This is the back of a toy robot's head and trunk, seen and handled by children. Datum in mm: x from the middle, y up from the hip axes, z rearward from the joint with the front shell.
- Front shell: 74 wide, 75.6 over round flats at the shoulders, y −12 to 100; above y 63 it has a lip 1.2 high, 0.9 in from the outside.
- Frame ears at z 0 with screw holes at (±30.6, 7) and (±30.2, 59); 2 mm screws go forward through them.
- Shoulder sleeves, 21.6 across, leave sideways at y 41.5, z 0.
- Soft grommets for the arms' leads sit in slots in the front shell's rim at (±35.6, 15) and stand 0.2 proud of it; the plain rim of this shell presses them home.
- Hip forks leave below, and swing sideways within z 19.6.
- Loudspeaker, 28 across and 5 deep, at y 14.5.
- Micro-USB plug, body 10.6 × 8.5, must reach z 26.2 at y 44.5.
- Switch knob at y 57: 7 across, top at z 29.3, slides 2 along x, and may not stand proud. Its flange, 12 × 10, faces back at z 26.5.
- Touch foil, 16 × 7, under the crown.
- It falls over often; 20,000 a year.

A white, smooth shell at 20,000 a year means injection moulded ABS, here with 1.8 mm walls. It is about 30 mm deep, and its sides are drafted so that it leaves a polished cavity cleanly.

All openings come from the neighbours. The shoulder holes are 22 mm across, 0.2 mm clear of the sleeves all round. The hip gap runs to z 20.3, which clears the forks by 0.7 mm, and its edges lean 3° so that core and cavity can shut there.

A rebate round the head takes the front shell's lip and hides the seam. Screws enter from behind through deep counterbores onto 1.6 mm floors.

The loudspeaker sits in a 28.2 mm recess behind five slots, each 2 mm wide. The plug gets a well of 12.5 × 9 mm. The knob runs in a slot of 10 × 8 mm, which leaves it 0.5 mm at each end of its travel and keeps it sunk in the back. Under the crown there is a flat, so that the foil sticks without creases.

The model, in CadQuery:

```python
"""Rear shell: x from the middle, y up, z rearward. Constants that end in _Z are heights, and so lie along y."""

import math
import cadquery as cq

SHOULDER_X, SHOULDER_Z = 56.5, 41.5  # where shoulder pitch and roll cross
DRAFT = 0.6
PLAY = 0.1  # between pieces that are fixed to each other
SHUT_OFF = 3  # the lean of a notch's edges, along which cavity and core shut on each other
BIG_CLEARANCE = 2.3
BIG_COUNTERBORE = 4.2
BIG_WELL = 6.4
TRUNK_ROWS = [(-5, 35.3, 28.5, 28.5, 4.6), (6, 36.3, 30, 29.8, 4.4), (22, 36.9, 30.5, 30, 3.8), (41, 36.9, 30.3, 30, 3.2),
              (56, 36.8, 29.8, 29.8, 2.9), (68, 36.2, 29, 29, 2.7)]
CROWN, CROWN_POWER, CROWN_FULL = 32.5, 2.45, 2.5
BELLY = 7  # radius of the lower edge
SHELL = 1.8
HIP_GAP_TOP, HIP_GAP_DEEP = 1, 20.3  # the opening that the hips swing in
SHOULDER_FACE, SHOULDER_PAD = 37.8, 15.3
COLLAR = 21.6
LIP_FROM, LIP_H, LIP_INSET = 63, 1.2, 0.9
SHELL_SCREWS = [(x * side, y) for x, y in ((30.6, 7), (30.2, 59)) for side in (-1, 1)]
SHELL_FLOOR = 1.6
SPEAKER_Z = 14.5
SPEAKER_D = 28
SPEAKER_OPEN = 24
SPEAKER_SEAT = 26.6
GRILLE_SLOT, GRILLE_PITCH, GRILLE_SLOTS = 2, 4, 5
USB_Z, USB_WELL, USB_MOUTH, USB_FLOOR = 44.5, (12.5, 9), (8.8, 4.2), 26.2
BUTTON_Z, BUTTON, BUTTON_FLANGE, BUTTON_SEAT, BUTTON_TOP = 57, 8, 10, 27, 29.3  # it lies 0.5 below the back
STROKE = 2
FOIL_Z = 98
FOIL_SLOPE = math.radians(8)
FOIL_SEAT = cq.Plane((0, FOIL_Z, 0), (1, 0, 0), (0, -math.cos(FOIL_SLOPE), -math.sin(FOIL_SLOPE)))  # a flat under the rear shell's crown


def section(z, half, depth, full, slope):
    """One row's outline, straight on one side. A fullness of 2 is an ellipse, 5 nearly square; slope is the draft."""
    lean = min(slope * depth, 0.6 * half)
    turns = [k * math.pi / 400 for k in range(401)]
    rise = [abs(math.sin(t)) ** (2 / full) if 0 < k < 400 else 0 for k, t in enumerate(turns)]
    fine = [cq.Vector((half - lean * r) * math.copysign(abs(math.cos(t)) ** (2 / full), math.cos(t)), -depth * r, z)
            for t, r in zip(turns, rise)]
    run = [0]
    for a, b in zip(fine, fine[1:]):
        run.append(run[-1] + (b - a).Length)
    points = [fine[0]]
    for k in range(1, 16):
        s = run[-1] * k / 16
        i = sum(r <= s for r in run) - 1
        points.append(fine[i] + (fine[i + 1] - fine[i]) * ((s - run[i]) / (run[i + 1] - run[i])))
    points.append(fine[-1])
    ways = [cq.Vector(-lean, -way * depth, 0).normalized() * (run[-1] / 16) for way in (1, -1)]
    return cq.Wire.assembleEdges([
        cq.Edge.makeSpline(points, tangents=ways, parameters=list(range(17)), scale=False),
        cq.Edge.makeLine(cq.Vector(half, 0, z), cq.Vector(-half, 0, z)),
    ])


def dome(row, rise, power, full):
    """Rows that close a body above this row; power says how square its width and depth run out."""
    z, half, depth, _ = row
    steps = (0.15, 0.3, 0.45, 0.6, 0.72, 0.82, 0.9, 0.95, 0.98, 0.993, 0.999)
    return [(z + rise * t, *(size * (1 - t**power) ** (1 / power) for size in (half, depth)), full) for t in steps]


def sculpt(rows, step, draft=0):
    """A smooth solid through the rows, lofted at even steps on curves that never overshoot them."""
    spans = [math.hypot(b[0] - a[0], max(abs(v - u) for u, v in zip(a[1:3], b[1:3]))) for a, b in zip(rows, rows[1:])]
    rates = [[(v - u) / h for u, v in zip(a, b)] for a, b, h in zip(rows, rows[1:], spans)]
    slopes = [rates[0], *([2 * p * q / (p + q) if p * q > 0 else 0 for p, q in zip(a, b)] for a, b in zip(rates, rates[1:])), rates[-1]]
    wires, count = [], round(sum(spans) / step)
    for i in range(count + 1):
        s, k = i * sum(spans) / count, 0
        while k < len(spans) - 1 and s > spans[k]:
            s, k = s - spans[k], k + 1
        t, h = s / spans[k], spans[k]
        row = [(1 + 2 * t) * (1 - t) ** 2 * a + t * (1 - t) ** 2 * h * p + t * t * (3 - 2 * t) * b + t * t * (t - 1) * h * q
               for a, b, p, q in zip(rows[k], rows[k + 1], slopes[k], slopes[k + 1])]
        wires.append(section(*row, math.tan(math.radians(draft))))
    return cq.Workplane(obj=cq.Solid.makeLoft(wires))


def shut_off(height):
    """How far the edge of a notch leans over this height."""
    return height * math.tan(math.radians(SHUT_OFF))


def post(spots, d, start, end, draft=DRAFT):
    """Round posts or holes, d across at height start, which open by the draft toward end."""
    length = abs(end - start)
    cone = cq.Solid.makeCone(d / 2, d / 2 + length * math.tan(math.radians(draft)), length,
                             cq.Vector(0, 0, 0), cq.Vector(0, 0, math.copysign(1, end - start)))
    return cq.Workplane(origin=(0, 0, start)).pushPoints(spots).eachpoint(lambda loc: cone.moved(loc), True)


def rounded_well(width, height, radius, floor, top):
    """A rounded rectangle round the USB socket, which opens from floor to top."""
    profile = cq.Sketch().rect(width, height).vertices().fillet(radius)
    return cq.Workplane(origin=(0, USB_Z, floor)).placeSketch(profile).extrude(top - floor, taper=-1)


def trunk_loft(inset=0):
    """The rear half of head and trunk, upright along y; its widest line lies at z = -1, just outside this half, which so tapers from the parting on."""
    rows = [(z, half - inset, back + 1 - inset, full) for z, half, _, back, full in TRUNK_ROWS]
    z, half, depth, full = rows[0]
    radius = BELLY - inset
    belly = []
    for a in map(math.radians, (85, 65, 45, 22)):
        drop = radius * (1 - math.cos(a))
        belly.append((z - radius * math.sin(a), half - drop, depth - drop, full))
    crown = dome(rows[-1], CROWN - inset, CROWN_POWER, CROWN_FULL)
    return sculpt(belly + rows + crown, 4.5, 1.5).rotate((0, 0, 0), (1, 0, 0), -90).translate((0, 0, -1))


def behind(z):
    """All the room rearward of this depth."""
    return cq.Workplane(origin=(0, 0, z)).box(200, 300, 100, centered=(True, True, False))


def trunk_body(inset=0):
    body = trunk_loft(inset)
    for side in (-1, 1):  # the flats that the shoulders turn on
        pad = cq.Solid.makeCone(SHOULDER_PAD - inset / 2, SHOULDER_PAD - inset / 2 + 6, 6)
        place = cq.Location((side * (SHOULDER_FACE - inset), SHOULDER_Z, 0), (0, -side * (90 + DRAFT), 0))
        body = body.union(cq.Workplane(obj=pad.moved(place)))
    body = body.intersect(behind(-inset / 4))
    if inset:
        body = body.cut(cq.Workplane(FOIL_SEAT).rect(200, 200).extrude(-50))
    return body


def shell_openings():
    """The gap that the hips swing in and the holes for the collars."""
    wider = shut_off(HIP_GAP_DEEP + 1)
    gap = (
        cq.Workplane("YZ", origin=(-SHOULDER_X, 0, 0))
        .polyline([(HIP_GAP_TOP + wider, -1), (HIP_GAP_TOP, HIP_GAP_DEEP), (-20, HIP_GAP_DEEP), (-20 - wider, -1)])
        .close()
        .extrude(2 * SHOULDER_X)
        .edges("|X and >Z").edges(">Y")
        .fillet(2)
    )
    collars = cq.Workplane("YZ", origin=(-SHOULDER_X, SHOULDER_Z, 0)).circle(COLLAR / 2 + 2 * PLAY).extrude(2 * SHOULDER_X)
    return gap.union(collars)


def rebate():
    """The head's section at the parting, less an inset."""
    return (
        trunk_loft(LIP_INSET - PLAY)
        .intersect(behind(0))
        .faces("<Z").wires().toPending()
        .extrude(LIP_H + 2 * PLAY, combine=False)
        .intersect(cq.Workplane(origin=(0, LIP_FROM - 2 * PLAY, 0)).box(200, 100, 20, centered=(True, False, True)))
    )


def make_rear_shell():
    top = BUTTON_TOP + 1
    room = (
        trunk_body(SHELL)
        .cut(post(SHELL_SCREWS, BIG_WELL, 0, top))
        .cut(
            cq.Workplane(origin=(0, 0, top))
            .pushPoints([(x + math.copysign(4, x), y) for x, y in SHELL_SCREWS])
            .rect(8, 4.4)
            .extrude(-top, taper=DRAFT)
        )
        .cut(post([(0, SPEAKER_Z)], SPEAKER_D + 2.6, SPEAKER_SEAT - 2.5, top, 1))
        .cut(
            cq.Workplane(origin=(0, BUTTON_Z, BUTTON_SEAT))
            .slot2D(2 * STROKE + BUTTON_FLANGE + 1, BUTTON_FLANGE + 1)
            .extrude(top - BUTTON_SEAT, taper=-1)
        )
        .cut(rounded_well(USB_WELL[0] + 2.8, USB_WELL[1] + 2.8, 3.4, USB_FLOOR - 1.3, top))
    )
    shell = (
        trunk_body()
        .cut(room)
        .cut(shell_openings())
        .cut(rebate())
        .cut(cq.Workplane().pushPoints(SHELL_SCREWS).circle(BIG_CLEARANCE / 2).extrude(SHELL_FLOOR))
        .cut(post(SHELL_SCREWS, BIG_COUNTERBORE, SHELL_FLOOR, top))
        .cut(post([(0, SPEAKER_Z)], SPEAKER_D + 0.2, SPEAKER_SEAT, SPEAKER_SEAT - 3, 1))
        .cut(post([(0, SPEAKER_Z)], SPEAKER_OPEN, SPEAKER_SEAT + 1.2, SPEAKER_SEAT, 1))
    )
    for k in range(GRILLE_SLOTS):
        y = (k - GRILLE_SLOTS // 2) * GRILLE_PITCH
        shell = shell.cut(
            cq.Workplane(origin=(0, SPEAKER_Z + y, SPEAKER_SEAT))
            .slot2D(2 * math.sqrt((SPEAKER_OPEN / 2 - 1) ** 2 - y * y), GRILLE_SLOT)
            .extrude(top - SPEAKER_SEAT)
        )
    return (
        shell
        .cut(cq.Workplane(origin=(0, BUTTON_Z, BUTTON_SEAT)).slot2D(STROKE + BUTTON, BUTTON).extrude(top - BUTTON_SEAT))
        .cut(rounded_well(*USB_WELL, 2, USB_FLOOR, top))  # room for the plug of a micro-USB B lead
        .cut(cq.Workplane(origin=(0, USB_Z, USB_FLOOR)).box(*USB_MOUTH, 4))
    )


result = make_rear_shell()
```
